A measuring machine's stand rests on four upright steel legs, and each leg needs a foot that spreads its load on a workshop floor. The leg is an angle, 90 x 90 mm outside and 5 mm thick, with an outer corner radius of 15 mm; its square-cut end sits on the foot. Take the centre of the 90 mm square as datum. A 12 mm floor anchor must pass there, with room for a washer and spanner inside the angle. If the floor is uneven, two legs may carry the machine and its part, which puts 4 kN on one foot. The room is dry, with some oil and coolant on the floor. 1200 are needed a year.

The foot must spread 4 kN, join a 5 mm steel leg and let an anchor through. I make it a flat plate of S235, because it welds readily to the leg, and laser cutting gives outline and hole in one step.

A 100 mm square stands 5 mm proud of the leg's two outer faces, which leaves a ledge for a fillet weld. Pressure on the floor is about 4000 / 10,000 = 0.4 MPa. The plate is 8 mm thick. The 14 mm hole at the centre gives a 12 mm anchor 2 mm of play, and lies 40 mm from the inner faces of the angle, so a spanner can turn. Corners are rounded to 5 mm. It is powder coated together with the stand after welding, which also covers the weld.

CAD program (CadQuery, mm):

```python
"""Sole."""

import cadquery as cq

SOLE, SOLE_T = 100, 8

result = (
    cq.Workplane("XY")
    .box(SOLE, SOLE, SOLE_T, centered=(True, True, False))
    .edges("|Z")
    .fillet(5)
    .faces(">Z")
    .workplane()
    .hole(14)  # floor anchor
)
```
